Two of these lie along an underwater vehicle's frame, one each side; they carry the hull and give lift high up, at least 4 N each in fresh water. Depth is 30 m, in salt water too. Two clamp brackets with 55.4 mm bores slide on from the ends. Below, 10 mm from each end of its 463 mm length, an M6 bolt comes up through a spacer hollowed to 27.5 mm radius, into a nut 11.9 mm across that bears on the inside with a face of 25.6 mm radius. The bolts are tightened to 5 N m. End caps enter 25 mm: 51.1 mm in diameter for 17 mm, then 49.9 mm, with an O-ring 21 mm in that stands 50.8 mm over its outside. Crews may lift the whole vehicle, 160 N, by one side.

Buoyancy, not bending, governs here. Held at its ends, a 55 mm tube with a 3 mm wall sees about 3 MPa from the 160 N lift, even at mid-length. Over 463 mm it displaces 1.10 litres and weighs 0.59 kg, which leaves 5 N of lift. So it stays hollow and sealed. I start from 6061 tube, which is cheap and stiff, and turn only the ends.

Each end is bored 51.2 mm for 17 mm, then narrows to a 50 mm seal seat. The wide mouth lets the cap's O-ring, at 50.8 mm, pass the bolt hole untouched. It also matches the nut's saddle radius.

At 5 N m an M6 bolt pulls about 4.2 kN. Spread over the nut's face round the 6.6 mm hole, that is some 54 MPa on the 1.9 mm wall, with the spacer directly behind it. The top has no holes, so there is nothing more to seal. The tube is anodised all over and painted outside, except underneath for 40 mm from each end, where the spacers bear: paint there would creep and slacken the bolts.

The model, in CadQuery:

```python
"""Upper skid."""

import cadquery as cq

SKID_D = 55
SKID_L = 463
CLEARANCE = {3: 3.4, 4: 4.5, 5: 5.5, 6: 6.6}  # ISO 273 medium
SKID_BORE = 49
SKID_SEAT = 50
CAP_SPIGOT = 25
SKID_BOLT_X = 10
SKID_MOUTH, SKID_STEP = 51.2, 17  # the bore is wider over the bolt holes, so that the O-ring passes them untouched
SKID_R = SKID_D / 2


def stepped_seat(end, way, mouth, step, d, depth):
    """A wide mouth over the screw holes, a 15 degree lead-in, and the seal seat behind it."""
    return [(end, mouth), (end + way * step, mouth), (end + way * (step + 1.9 * (mouth - d)), d), (end + way * depth, d)]


bottom = CLEARANCE[6]

front, rear = (
    [*stepped_seat(end, way, SKID_MOUTH, SKID_STEP, SKID_SEAT, CAP_SPIGOT + 1), (end + way * (CAP_SPIGOT + 2), SKID_BORE)]
    for end, way in ((SKID_L, -1), (0, 1))
)
section = [(0, SKID_D), (SKID_L, SKID_D), *front, *rear[::-1]]  # (place along the axis, diameter)

tube = (
    cq.Workplane("XY")
    .polyline([(x, d / 2) for x, d in section])
    .close()
    .revolve(360, (0, 0), (1, 0))
)
bolt_holes = (
    cq.Workplane("XY", origin=(0, 0, -SKID_R))
    .pushPoints([(SKID_BOLT_X, 0), (SKID_L - SKID_BOLT_X, 0)])
    .circle(bottom / 2)
    .extrude(5)
)

result = tube.cut(bolt_holes)
```
